An M8 threaded rod, 103 mm long, backs up the tool holder on a bender. The operator runs it up to the holder with finger and thumb, then locks it with a thin nut. Please design the piece that the fingers turn, at the rod's outer end.

The rod's thrust goes into the thread of the post that it passes through, so your piece carries only finger torque. At the closest setting just 6.8 mm of rod stands out behind the lock nut, and your piece has to fit on that length. The nut is 13 mm across flats. The piece must not work loose from the rod when it is backed off. Fingers may be greasy. 300 a year.

With only 6.8 mm of rod to sit on, a thin disc is the right shape. It is 25 mm across and 5 mm thick, with a knurled rim for greasy fingers and 0.5 mm chamfers on its edges. The diameter is nearly twice the nut's width, so the fingers can reach it past the nut.

On the side towards the nut a small boss, 1.5 mm high and tapering from 11.5 to 9.5 mm, lengthens the M8 thread to 6.5 mm in all. That leaves 0.3 mm to the nut at the closest setting.

The load is slight, so mild steel S235 turned from bar is enough, and it brazes well. The knob is screwed onto the rod and brazed by torch. A cross pin would have taken most of the 5 mm thickness.

The model, in OpenSCAD:

```openscad
// Support knob. Knurled on its rim, and brazed on the end of the support screw.

$fn = 96;

EDGE = 0.5;
KNOB_D = 25;
KNOB_T = 5;
BOSS_D = 11.5;
BOSS_END = 9.5;
BOSS_H = 1.5;
HOLE_D = 8; // M8

rotate_extrude()
    polygon([
        [HOLE_D / 2, -KNOB_T - BOSS_H],
        [BOSS_END / 2, -KNOB_T - BOSS_H],
        [BOSS_D / 2, -KNOB_T],
        [KNOB_D / 2 - EDGE, -KNOB_T],
        [KNOB_D / 2, -KNOB_T + EDGE],
        [KNOB_D / 2, -EDGE],
        [KNOB_D / 2 - EDGE, 0],
        [HOLE_D / 2, 0]
    ]);
```
